Part of a rack power unit's rear has no outlets and needs closing. Behind the opening run mains wires and an earth terminal.

Datum: the housing's outer face, depths inward.

- Free length between neighbours: 182.4 mm.
- Across the housing: lips 37 mm apart down to 1.8 mm deep, grooves 40.8 mm wide from 1.8 to 4.2 mm, then ledges 37 mm apart to 5.6 mm.
- The part slides in from the end of the housing, and its outside should be flush with the lips.
- Wires begin 25 mm deep; stay above 15 mm.

Someone may lean a thumb anywhere on it with 100 N, and it must not bow by more than 1 mm under that. Dry room, 0 to 40 °C, V-0 plastic. Make 20,000 a year.

Stiffness decides this one. A plain 2 mm face spans 37 mm between the ledges. Taking 20 mm of its width and a modulus of 2,500 MPa, a 100 N thumb bows it by about 3 mm.

So I add seven cross ribs, 29.8 mm apart, each 1.2 mm thick and 7 mm deep. The same 20 mm with one rib has about 14 times the stiffness, and bows by 100 x 37³ / (48 x 2,500 x 188) = 0.2 mm. Midway between ribs I estimate about 0.5 mm. The ribs are 36 mm long, pass between the ledges and end 9 mm deep.

The face is 182.3 x 36.6 mm, with a 0.3 mm chamfer round its edge. Along each side a tongue 2 mm thick reaches into the groove, 40 mm over the pair, with 0.2 mm above and below. The thumb's load goes through the tongues to the ledges.

It is moulded in PC-ABS V0, with draft on the ribs.

The part in FreeCAD (millimetres):

```python
"""Rear blank."""

import math

import FreeCAD as App
import Part
from FreeCAD import Vector

BODY_L = 436
FACE_W, FACE_T, PLAY = 36.6, 2, 0.1
TONGUE_W = 40
TONGUE_T = 2
DRAFT = 0.5
PLATE_RIB = (1.2, 36, 7)
STRIP_L = 2.5
C13_PITCH = 29.8  # length of housing that each C13 outlet takes up
C19_PITCH = 40  # length of housing that the one C19 outlet takes up
REAR_COUNT = 7
BLANK_L = BODY_L - 2 * STRIP_L - REAR_COUNT * C13_PITCH - C19_PITCH

length = BLANK_L
ribs = 7

tongue = (TONGUE_W - FACE_W) / 2 + FACE_T

x0 = -(length - PLAY) / 2

face = Part.makeBox(length - PLAY, FACE_W, FACE_T, Vector(x0, -FACE_W / 2, -FACE_T))
top_edges = [e for e in face.Edges if e.BoundBox.ZMin > -FACE_T / 2]
face = face.makeChamfer(0.3, top_edges)

tongues = [
    Part.makeBox(length - PLAY, tongue, TONGUE_T, Vector(x0, y, -FACE_T - TONGUE_T))
    for y in (-TONGUE_W / 2, TONGUE_W / 2 - tongue)
]

rib_t, rib_w, rib_h = PLATE_RIB
inset = rib_h * math.tan(math.radians(DRAFT))
pitch = (length - 3.5) / (ribs - 1)
plate_ribs = []
for i in range(ribs):
    # the wedge narrows along its own Y, which is turned to point down
    rib = Part.makeWedge(
        -rib_t / 2, 0, -rib_w / 2, -rib_w / 2 + inset, -rib_t / 2 + inset,
        rib_t / 2, rib_h, rib_w / 2, rib_w / 2 - inset, rib_t / 2 - inset,
    )
    rib.Placement = App.Placement(
        Vector((i - (ribs - 1) / 2) * pitch, 0, -FACE_T),
        App.Rotation(Vector(1, 0, 0), -90),
    )
    plate_ribs.append(rib)

result = face.multiFuse(tongues + plate_ribs).removeSplitter()
Part.show(result)
```
